Please design the vessel of a 100 mL volumetric flask, 20,000 a year. It must hold 100 ±0.08 mL at 20 °C to a mark.

Datum: the mouth plane of its stopper socket.
- Socket: 13.4 mm at the datum, 1:10 on diameter, 14 mm deep. The stopper's tip reaches 14.6 mm down.
- The stopper's collar hangs above; keep the rim within 2 mm over the datum.
- Bench: at most 180 mm below. Rack cell: 70 mm square.

The bore at the mark may be 12.3 mm at most, and 10 mm pipettes must pass with air around them. The mark lies at least 10 mm above the bulb and 40 mm below the rim. Empty, the vessel stands on a 15° slope. It drains by a 150° tilt.

The stopper wedges with up to 400 N of total radial force, and is levered with 20 N sideways at +24. Expect water, ethanol, bleach and a 121 °C autoclave.

Volume accuracy and the autoclave both point to borosilicate 3.3: it changes by only about 0.001 mL per °C. The bulb is blown, and the neck is drawn 15 × 1.5 mm tube, fused on and annealed.

The 12 mm bore turns 0.08 mL into 0.7 mm of level and leaves 1 mm a side round a pipette. Blown bulbs differ by millilitres, so the ring, 0.5 mm wide and 0.1 mm deep, is cut where weighed water stands. With a 62 mm bulb that would be only 17 mm above the nominal bulb, and a bulb more than 0.7 mL too big would bring the ring under the 10 mm asked. The bulb is therefore 61 mm and holds 1.9 mL less: the ring stands 34 mm above it and 63 mm below the rim, and bulbs may be 2.5 mL out either way.

The 61 mm bulb's shoulder, 35° off the axis, drains early. The bulge under the socket gives the grinding cone room and drains last, at 135°. The socket wall is 2 mm: 400 N radial makes 64 N of hoop tension, about 2.3 MPa. With the bulb held, 20 N sideways puts 12 MPa on the neck, above the usual 7, and about 18 at the bottom of the ring's groove. The flask's instructions must therefore say to hold the neck right under the bulge while freeing the stopper: the lever is then 48 mm and the stress 5 MPa. A base domed 3 mm inward leaves a 36 mm standing ring; the flask tips at 19°.

CAD program (OpenSCAD, mm):

```openscad
// Flask. z = 0 is the bench; the brief's datum, the mouth plane of the socket, lies at z = 159.

$fn = 180;

JOINT_D = 13.4;
JOINT_L = 14;
TAPER = 1 / 10;
CAPACITY = 100000;
MENISCUS = 130;  // mm3 of water that stand above the bottom of the meniscus in the 12 mm bore
HEIGHT = 160;
WALL = 1.5;
BASE_D = 38;
BASE_R = 5;
// hollow of the base and its standing ring
DOME_H = 3;
DOME_ANGLE = 15;
DOME_R = 38;
STAND_W = 2;
HEEL_ANGLE = 20;
HEEL_R = 16;
BULB_D = 61;
BELLY_R = 36;
SHOULDER_ANGLE = 35;
NECK_D = 15;
NECK_Z = 61;
THROAT_R = 8;
SEAM_Z = 65;  // where the neck's drawn tube is fused to the bulb
BULGE_D = 19.4;
BULGE_Z = 143;
BULGE_R = 5;
BULGE_RUN = 8;
SOCKET_WALL = 2;
WAIST_R = 2;
BEAD_D = 20.5;
BEAD_H = 3.8;
BEAD_R = 1.7;
LIP_R = 1;
// section of the ring mark
MARK_W = 0.5;
MARK_DEPTH = 0.1;
BORE = NECK_D - 2 * WALL;
BORE_AREA = PI * pow(BORE, 2) / 4;
MOUTH_Z = HEIGHT - LIP_R;
WAIST_Z = MOUTH_Z - JOINT_L;

// Radius of the size 13 taper, z above the mouth.
function cone_r(z) = (JOINT_D + z * TAPER) / 2;

function reverse(list) = [for (i = [len(list) - 1:-1:0]) list[i]];

function sum(list) = list * [for (x = list) 1];

// Points of the arc of radius r that rounds corner p between its neighbours a and b.
function arc(a, p, b, r, fn) =
    let (
        d = (p - a) / norm(p - a),
        e = (b - p) / norm(b - p),
        turn = atan2(cross(d, e), d * e),
        side = sign(turn),
        start = p - d * r * tan(abs(turn) / 2),
        centre = start + side * r * [-d[1], d[0]],
        from = atan2(d[1], d[0]) - side * 90,
        n = max(1, ceil(abs(turn) / 360 * fn))
    )
    [for (i = [0:n]) centre + r * [cos(from + turn * i / n), sin(from + turn * i / n)]];

// The outline through corners [r, z, corner radius], with fn segments to a full circle.
function section(corners, fn = $fn) =
    let (n = len(corners), p = [for (c = corners) [c[0], c[1]]])
    [for (i = [0:n - 1])
        each corners[i][2] > 0
            ? arc(p[(i + n - 1) % n], p[i], p[(i + 1) % n], corners[i][2], fn)
            : [p[i]]];

// Volume that a counterclockwise outline sweeps around the axis.
function revolved_volume(points) =
    let (n = len(points))
    PI / 3 * sum([for (i = [0:n - 1])
        let (p = points[i], q = points[(i + 1) % n])
        (p[0] + q[0]) * cross(p, q)]);

// Corners from the middle of the base to the foot of the neck, inset from the outside of the glass.
function bulb(inset) =
    let (
        dome = inset * tan(DOME_ANGLE / 2),
        heel = inset * tan(HEEL_ANGLE / 2),
        shoulder = inset * tan(SHOULDER_ANGLE / 2),
        stand_r = BASE_D / 2 - STAND_W,
        heel_z = (BULB_D - BASE_D) / 2 * tan(HEEL_ANGLE),
        belly_z = NECK_Z - (BULB_D - NECK_D) / 2 / tan(SHOULDER_ANGLE)
    )
    [
        [0, DOME_H + inset, 0],
        [stand_r - DOME_H / tan(DOME_ANGLE) + dome, DOME_H + inset, DOME_R + inset],
        [stand_r + dome, inset, BASE_R - inset],
        [BASE_D / 2 - heel, inset, BASE_R - inset],
        [BULB_D / 2 - inset, heel_z + inset * tan(45 - HEEL_ANGLE / 2), HEEL_R - inset],
        [BULB_D / 2 - inset, belly_z - shoulder, BELLY_R - inset],
        [NECK_D / 2 - inset, NECK_Z - shoulder, THROAT_R + inset],
    ];

function neck_outside() =
    let (bead_z = HEIGHT - BEAD_H)
    [
        [NECK_D / 2, BULGE_Z - BULGE_RUN, THROAT_R],
        [BULGE_D / 2, BULGE_Z, BULGE_R],
        [cone_r(-JOINT_L) + SOCKET_WALL, WAIST_Z + WAIST_R / 2, WAIST_R],
        [cone_r(bead_z - MOUTH_Z) + SOCKET_WALL, bead_z, LIP_R / 2],
        [BEAD_D / 2, bead_z + LIP_R / 2, BEAD_R],
        [BEAD_D / 2, HEIGHT, BEAD_R],
    ];

// The room in the neck.
function neck_inside() = [
    [BORE / 2, BULGE_Z - BULGE_RUN, THROAT_R + WALL],
    [BULGE_D / 2 - WALL, BULGE_Z - WALL / 2, BULGE_R - WALL],
    [cone_r(-JOINT_L - LIP_R / 2), WAIST_Z - LIP_R / 2, WALL],
    [cone_r(LIP_R), HEIGHT, LIP_R],
];

// The level at which the flask holds its capacity.
function mark_z() =
    let (liquid = section(concat(bulb(WALL), [[BORE / 2, SEAM_Z, 0], [0, SEAM_Z, 0]]), fn = 3600))
    SEAM_Z + (CAPACITY - MENISCUS - revolved_volume(liquid)) / BORE_AREA;

// Section of the round groove; its upper edge is read.
module ring_mark() {
    groove_r = (pow(MARK_W / 2, 2) + pow(MARK_DEPTH, 2)) / (2 * MARK_DEPTH);
    translate([NECK_D / 2 - MARK_DEPTH + groove_r, mark_z() - MARK_W / 2])
        circle(r = groove_r);
}

module flask() {
    rotate_extrude()
        difference() {
            // Bulb, neck, bulge, ground size 13 socket and rim bead
            polygon(section(concat(bulb(0), neck_outside(), reverse(concat(bulb(WALL), neck_inside())))));
            // Ring mark, at the level of the nominal bulb; on each flask it is cut where weighed water stands
            ring_mark();
        }
}

flask();
```
